It holds one tubular arm of a drone between two decks. Datum: the tube's axis in the clamp's outer face; x outward, z up.

- Tube: 24.95 to 25 mm outside, 22 mm inside. Its end stops at x = -47.5 mm. A vertical slot, 3.1 mm wide, then lies at x = -9.5 mm and must be locked from below and seen from above.
- Decks at z = ±16 mm, with M3 clearance holes at x = -4.5 and -44.5, y = ±15.5 mm.
- Side walls meet the flanks at y = ±20 mm, with M3 screws at x = -6, z = ±6 mm.
- The tube is released by a 2.5 mm key through a 5 mm hole in the upper deck at (-24.5, 16) mm; the clamp stays in place.
- Three motor leads leave the tube's inner end and must not chafe.
- Load: 45 N upward, 195 mm outside the face.
- Number: 600 a year.

A grip that must last and still open calls for metal: nylon would creep under the pinch. I mill the block from 6061-T6 flat bar, 49 x 40 x 32 mm, bore it, slit it last and anodise it.

The 45 N gives 9.8 N m about the middle of the 47.5 mm seat, which presses on the tube with about 1 MPa. The bore is 25.05 mm, so the tube slides in. A 0.8 mm slit on the +y side lets one M3 screw draw two lugs together. The opposite wall is cut down to 2.5 mm over its middle 15 mm, so that it bends more easily as the hinge. The upper lug ends 7.5 mm below the deck; a 3 mm screw head can rise 4.5 mm there but cannot pass the 5 mm hole.

A 1.5 mm lip stops the tube. Its 22 mm bore is flush with the tube's and chamfered for the leads. At x = -9.5 mm the block is tapped below for a locating screw and open above for sighting the slot.

The part in CadQuery (millimetres):

```python
"""Root clamp. One block, slit on its +y side. The root screw draws the two lugs together."""

import cadquery as cq

DECK_GAP = 32
M3 = 3
M3_CLEAR = 3.2
M3_CORE = 2.5
TAP_ROOM = 0.8  # core hole under a blind thread
CLAMP_L, CLAMP_W, CLAMP_BORE, CLAMP_LEAD = 49, 40, 25.05, 0.5
CLAMP_SLIT = 0.8
CLAMP_SCREW_X, CLAMP_SCREW_Y, CLAMP_THREAD = 4.5, 15.5, 6.8
CLAMP_LIP, CLAMP_LIP_BORE = 1.5, 22  # the tube stops on it; it is flush with the tube's bore and chamfered, for the motor leads
RELIEF_L, RELIEF_FILLET, RELIEF_FLANK_Y = 28, 6.5, 15  # lightening between the two end flanges
LUG_Y, LUG_H = 12, 17  # the lugs that the root screw draws together
ROOT_SCREW_Y = 16
LOCATOR_X = -9.5  # the tube's slot is sighted through the clear hole above, and its locating screw goes in from below
SIDE_SCREW_X, SIDE_SCREW_Z, SIDE_THREAD = -6, 6, 5.5
CLAMP_SCREWS = [(x, y) for x in (-CLAMP_SCREW_X, CLAMP_SCREW_X - CLAMP_L) for y in (-CLAMP_SCREW_Y, CLAMP_SCREW_Y)]
ROOT_SCREW = (-CLAMP_L / 2, ROOT_SCREW_Y)

half_h, half_w, middle = DECK_GAP / 2, CLAMP_W / 2, -CLAMP_L / 2

relief = cq.Workplane("XY").box(RELIEF_L, half_w, DECK_GAP).edges("|Z").fillet(RELIEF_FILLET)
lug_relief_z = (LUG_H + DECK_GAP) / 2

r, lip, stop = CLAMP_BORE / 2, CLAMP_LIP_BORE / 2, CLAMP_LIP - CLAMP_L
bore = (
    cq.Workplane("XY")
    .polyline([(0, 0), (0, r + CLAMP_LEAD), (-CLAMP_LEAD, r), (stop, r), (stop, lip),
               (CLAMP_LEAD - CLAMP_L, lip), (-CLAMP_L, lip + CLAMP_LEAD), (-CLAMP_L, 0)])
    .close()
    .revolve(360, (0, 0, 0), (1, 0, 0))
)
slit = cq.Workplane("XY").box(CLAMP_L, half_w, CLAMP_SLIT).translate((middle, half_w / 2, 0))

clamp = (
    cq.Workplane("XY")
    .box(CLAMP_L, CLAMP_W, DECK_GAP)
    .translate((middle, 0, 0))
    .cut(relief.translate((middle, -RELIEF_FLANK_Y - half_w / 2, 0)))
    .cut(relief.translate((middle, LUG_Y + half_w / 2, lug_relief_z)))
    .cut(relief.translate((middle, LUG_Y + half_w / 2, -lug_relief_z)))
    .cut(bore)
    .cut(slit)
)
for side in (">Z", "<Z"):
    clamp = (
        clamp.faces(side).workplane(origin=(0, 0, 0))
        .pushPoints(CLAMP_SCREWS)
        .cboreHole(M3_CORE, M3, CLAMP_THREAD, CLAMP_THREAD + TAP_ROOM)
    )
for side in ("<Y", ">Y"):
    clamp = (
        clamp.faces(side).workplane(origin=(SIDE_SCREW_X, 0, 0))
        .pushPoints([(0, -SIDE_SCREW_Z), (0, SIDE_SCREW_Z)])
        .cboreHole(M3_CORE, M3, SIDE_THREAD, SIDE_THREAD + TAP_ROOM)
    )

screws = cq.Workplane("XY").pushPoints([ROOT_SCREW, (LOCATOR_X, 0)])
clamp = clamp.cut(screws.circle(M3_CLEAR / 2).extrude(half_h)).cut(screws.circle(M3 / 2).extrude(-half_h))

result = clamp
```
